Under a rinse tank in a wafer machine, a closed space catches the dumped water and draws off fumes. This part is its rear wall, toward the chemical bay. Datum: the tank's middle line (y) and the floor (z).

- Reach from y = -380 to 795, over the front faces of two posts, and from frame bearers at z = 160 to the height of the deck's underside, 870.
- PVC bulkheads and a basin floor with its top at z = 340 meet it, and below the deck two ribs 15 thick at y = ±247.5.
- An exhaust duct of 200 leaves at y = 0, z = 740, with 400 Pa of suction at most.
- Four tubes of 12.7 pass at y = ±190, z = 470 and y = ±260, z = 420. Little air may leak in beside them.
- A cable gland M25 x 1.5 sits at y = 140, z = 560. Two M12 x 1.5 glands take air tubes to a valve cylinder whose ports face the wall at y = 0, z = 420.2 and 498.8.
- The tank dumps 32 L at once into a basin 634 x 1,165.
- 12 a year.

The neighbours are PVC, so the wall is PVC sheet too and can be hot-gas welded to them. It is 1,175 x 710, routed with square edges for the welds.

It is 8 thick. The glands then screw straight into it with five turns of thread, and no nut is needed inside the plenum. Under 400 Pa, the strip along its top, 535 long between a rib and the far bulkhead, would bow about 3 mm, taking PVC at 3 GPa.

All openings lie above the flood line. If the drain took nothing, 32 L would stand 32/(0.634 x 1.165) = 43 mm deep in the basin. The lowest holes begin 73 above its floor, so 30 remain.

The tube holes are 13, which leaves 0.15 round each tube. The exhaust therefore draws through the deck rather than from the chemical bay.

The two small glands stand opposite the cylinder's ports, so that its air tubes run straight in. The duct's hole is 200, and 30 of sheet remains between it and the deck.

The model, in build123d:

```python
"""Rinse plenum wall."""

from build123d import *

PX = (1, 0, 0)
UP = (0, 0, 1)
SIDES = (1, -1)
CUT = Mode.SUBTRACT
STANDING = (Align.CENTER, Align.CENTER, Align.MIN)


def grown(ends, by):
    return ends[0] - by, ends[1] + by


LENGTH = 5000
SKIRT = 60
WALL = 8
JOINTS = (735, 1545, 2355, 3530, 4265)  # where the six modules meet
MODULES = list(zip((0, *JOINTS), (*JOINTS, LENGTH)))
BATH = 1950
RINSE = 2735
BEAM = 100
BASE_Z = (SKIRT, SKIRT + BEAM)
DECK_Z = (870, 880)
DUCT_D = 200
DUCT_Z = 740
CHANNEL_Y = 190
DUMP_CYLINDER_Z = (412, 507)
GLAND_THREAD = (12, 1.5)
UPPER_LINES = (CHANNEL_Y, 470)
LOWER_LINES = (260, 420)
CABLE_GLAND_THREAD = (25, 1.5)
LARGE, SMALL = "Cable gland", "Electrode gland"  # for a bundle of 9 to 12, and for one cable or tube of 4.5 to 6
GLAND_THREADS = {LARGE: CABLE_GLAND_THREAD, SMALL: GLAND_THREAD}
PLENUM_GLANDS = {BATH: {"signals": (LARGE, 250, 560), "electrodes": (LARGE, 300, 560), 0: (SMALL, 270, 790), 1: (SMALL, 300, 790)},
                 RINSE: {"signals": (LARGE, 140, 560), **{k: (SMALL, 0, z) for k, z in enumerate(grown(DUMP_CYLINDER_Z, -8.2))}}}
SEAL_TUBE_AT = (345, 600)


def facing(origin, way, across=None):
    """A place whose z points along way, and whose x points along across."""
    return Location(Plane(origin=origin, x_dir=across, z_dir=way))


def block(x, y, z, mode=Mode.ADD):
    with Locations((min(x), min(y), min(z))):
        Box(abs(x[1] - x[0]), abs(y[1] - y[0]), abs(z[1] - z[0]), align=Align.MIN, mode=mode)


def rod(d, length, way=UP, *starts, mode=Mode.ADD):
    with Locations(*[facing(start, way) for start in starts or [(0, 0, 0)]]):
        Cylinder(d / 2, length, align=STANDING, mode=mode)


def bore(d, length, way=UP, *starts):
    rod(d, length, way, *starts, mode=CUT)


def gland_holes(glands):
    for kind, y, z in glands.values():
        bore(GLAND_THREADS[kind][0], WALL, PX, (0, y, z))


def about(station, module):
    return MODULES[module][0] - station, MODULES[module][1] - station


y = about(RINSE, 3)
upper = 13
tank = RINSE

with BuildPart() as wall:
    block((0, WALL), y, (BASE_Z[1], DECK_Z[0]))
    bore(DUCT_D, WALL, PX, (0, 0, DUCT_Z))
    bore(upper, WALL, PX, *[(0, s * UPPER_LINES[0], UPPER_LINES[1]) for s in SIDES])
    bore(13, WALL, PX, *[(0, s * LOWER_LINES[0], LOWER_LINES[1]) for s in SIDES])
    gland_holes(PLENUM_GLANDS.get(tank, {}))
    if tank == BATH:
        bore(6.5, WALL, PX, (0, *SEAL_TUBE_AT))

result = wall.part
```
